This part carries a fan's rotor in two ball bearings of 2 mm bore, at 18,000 rpm. From the lower bearing's underside, the bearings lie at 0 to 2.5 and 13.5 to 16 mm. A brass bush in the rotor has a 1.97 H7 bore from 18.6 to 22.5 mm, countersunk to 2.3 mm at its lower end. The rotor is held down by a bought DIN 6799 clip, size 1.5 and 0.4 mm thick, with a 0.3 mm washer between it and the lower bearing. A sealing film closes the space 2.25 mm below the bearing. Spring and air pull the rotor up with 1.9 N; the shaft slides through both bearings at assembly. Yearly need: 500,000.

One plain diameter serves both fits. At 1.99 h6 the shaft slides through the 2 mm bearings, yet it is 0.004 to 0.020 mm tight in the bush.

Type 420 stainless can be hardened, so the surface stands the press fit and the rings' contact without rusting. The blank is cut from wire, grooved, hardened, and then ground centreless to size.

The length is 24 mm, from flush with the bush's top to 1.5 mm below the lower bearing, which leaves 0.75 mm to the film. The clip's groove is 1.5 mm in diameter and 0.5 mm wide. Its lower wall is 0.7 mm under the bearing, which is the washer plus the clip, so the upward pull closes all the play there. At the groove, 1.9 N on 1.77 mm² is 1.1 MPa. Below it 0.8 mm of shaft remains to back the clip. Chamfers of 0.2 mm at both ends ease assembly.

The part in FreeCAD (millimetres):

```python
"""Shaft, its lower end at z = 0, which is 1.5 mm below the lower bearing's underside.

CUP_TOP, TUBE_Z, CLIP_Z and SHAFT_Z are heights in the fan, from a level 2.5 mm below that underside.
"""

import FreeCAD as App
import Part
from FreeCAD import Vector

CUP_TOP = 22.5
BUSH_H = 2.5
SHAFT_D, SHAFT_Z, SHAFT_CHAMFER, GROOVE_W = 1.99, 1, 0.2, 0.5
BEARING_D = 5
CLIP_BORE = 1.5
CLIP_T = 0.4
WASHER_T = 0.3
TUBE_Z = 2.5
CLIP_Z = TUBE_Z - WASHER_T - CLIP_T
SHAFT_L, GROOVE_Z = CUP_TOP + BUSH_H - SHAFT_Z, CLIP_Z - SHAFT_Z


def ring(outside, bore, height):
    return Part.makeCylinder(outside / 2, height).cut(Part.makeCylinder(bore / 2, height))


shaft = Part.makeCylinder(SHAFT_D / 2, SHAFT_L)
rims = [e for e in shaft.Edges if isinstance(e.Curve, Part.Circle)]
shaft = shaft.makeChamfer(SHAFT_CHAMFER, rims)
shaft = shaft.cut(ring(BEARING_D, CLIP_BORE, GROOVE_W).translated(Vector(0, 0, GROOVE_Z)))

result = shaft
Part.show(result)
```
